- One tier of a battery rack that is lowered into a buoy's well through a 490 mm opening. Datum: centre of the floor.
- Two 30 kg batteries, each 330 (x) × 175 × 220 mm, centred at y = ±92.5. Cases vary by 2 mm and bulge.
- M6 studs at x = ±175, y = ±92.5 hold them down, each pulling up with 0.95 kN. There is no room for a spanner beneath.
- Four M10 rods at (±175, ±118) carry the tier, on nuts or tubes 16 mm across.
- Well rails, 20 mm wide, stand on both axes, their faces 219 to 225 mm out. Rubber shoes guide the tier on them; each needs a notch 30 mm wide with its root at 215 mm.
- Battery leads pass at (196, ±56).
- Heels to 30° and rocks for years; damp air.
- 50 a year.

This is flat work with a few edges to turn up, so I laser-cut and bend it from 4 mm 5052, which bends without cracking, and anodise it against the damp.

The outline stays inside a 240 mm radius, 5 mm clear of the opening. The long sides are cut back for the lips, and a 70 mm wide nose on each carries the shoe's notch out to its rail. The other two notches lie in the round ends.

Four lips, each 90 mm long and 30 mm high, stand 185 mm from the middle. That leaves 5 mm beside each battery for bulging, yet stops it sliding: at 30° of heel each battery pushes with 30 × 9.81 × 0.5 = 147 N, and the uphill one can slide against the other, so the two low lips may take 294 N. At their tips, 26 mm above the floor, that bends them with 294 × 26 / (2 × 90 × 4² / 6) = 16 MPa, which 5052 bears easily.

The stud holes are 8.7 mm, for clinch nuts set from below, so no spanner is needed there. The rods have 11 mm holes, and two 36 mm holes at one end pass the leads. Bare cut edges there would chafe the leads as the buoy rocks and could short them to the tray, so each of these two is deburred before anodising, then lined with soft rubber edging for 4 mm sheet, glued in. I choose edging that stands 2 mm into the hole, which leaves 32 mm for the leads.

CAD program (CadQuery, mm):

```python
"""Battery tray."""

import math
import cadquery as cq

WELD_PLAY = 0.2
CAN_R = 263
CAN_WALL = 8
GUIDE_WIDTH, GUIDE_DEPTH, GUIDE_PLAY = 20, 30, 6  # only their flanks guide, so the wall may stray by this play
SHOE_NOTCH = 30
SHOE_BACK = 4
RACK_X = 175
RACK_Y = 118
RACK_T = 4
RACK_R = 240
BATTERY, BATTERY_GAP = (330, 175, 220), 10  # 12 V 100 Ah case; it varies by 2 mm, and bulges
TRAY_Y, TRAY_LIP, TRAY_LIP_XS, TRAY_NOSE = 185, 30, (45, 135), 70
DECK_WAY_D = 36  # deburred, and lined with rubber edging 2 mm thick, so the leads don't chafe
POWER_WAYS = [(196, -56), (196, 56)]
CLEAR = {3: 3.4, 4: 4.5, 5: 5.5, 6: 6.6, 8: 9, 10: 11}  # ISO 273 medium
CLINCH = {4: (5.4, 7.9, 2), 6: (8.7, 11, 4)}  # shank, body, height
GUIDE_R = math.sqrt((CAN_R - CAN_WALL) ** 2 - (GUIDE_WIDTH / 2) ** 2) - GUIDE_DEPTH - WELD_PLAY / 2
GUIDE_ROOT = round(GUIDE_R - GUIDE_PLAY)
BATTERY_Y = (BATTERY[1] + BATTERY_GAP) / 2


def lip_strip(x, length):
    """A strip across the tray, bent up into a lip at both ends; its inner radii are one thickness."""
    inner, outer = TRAY_Y, TRAY_Y + RACK_T
    return (
        cq.Workplane("YZ")
        .workplane(offset=x)
        .moveTo(-outer, TRAY_LIP)
        .lineTo(-outer, 2 * RACK_T)
        .tangentArcPoint((2 * RACK_T, -2 * RACK_T))
        .lineTo(outer - 2 * RACK_T, 0)
        .tangentArcPoint((2 * RACK_T, 2 * RACK_T))
        .lineTo(outer, TRAY_LIP)
        .lineTo(inner, TRAY_LIP)
        .lineTo(inner, 2 * RACK_T)
        .tangentArcPoint((-RACK_T, -RACK_T))
        .lineTo(-inner + RACK_T, RACK_T)
        .tangentArcPoint((-RACK_T, RACK_T))
        .lineTo(-inner, TRAY_LIP)
        .close()
        .extrude(length)
    )


near, far = TRAY_LIP_XS
tray = (
    cq.Workplane("XY")
    .rect(2 * CAN_R, 2 * (TRAY_Y - 2 * RACK_T))
    .extrude(RACK_T)
    .union(cq.Workplane("XY").rect(TRAY_NOSE, 2 * CAN_R).extrude(RACK_T))
    .intersect(cq.Workplane("XY").circle(RACK_R).extrude(RACK_T))
)
for x in (-far, near):
    tray = tray.union(lip_strip(x, far - near))

holes = (
    cq.Workplane("XY")
    .rarray(2 * RACK_X, 2 * RACK_Y, 2, 2)
    .circle(CLEAR[10] / 2)
    .extrude(RACK_T)
)
hold_holes = (
    cq.Workplane("XY")
    .rarray(2 * RACK_X, 2 * BATTERY_Y, 2, 2)
    .circle(CLINCH[6][0] / 2)
    .extrude(RACK_T)
)
power_ways = cq.Workplane("XY").pushPoints(POWER_WAYS).circle(DECK_WAY_D / 2).extrude(RACK_T)
guide_notches = (
    cq.Workplane("XY")
    .polarArray(GUIDE_ROOT - SHOE_BACK + RACK_R / 2, 0, 360, 4)
    .rect(RACK_R, SHOE_NOTCH)
    .extrude(RACK_T)
)
tray = tray.cut(holes).cut(hold_holes).cut(power_ways).cut(guide_notches)

result = tray
```
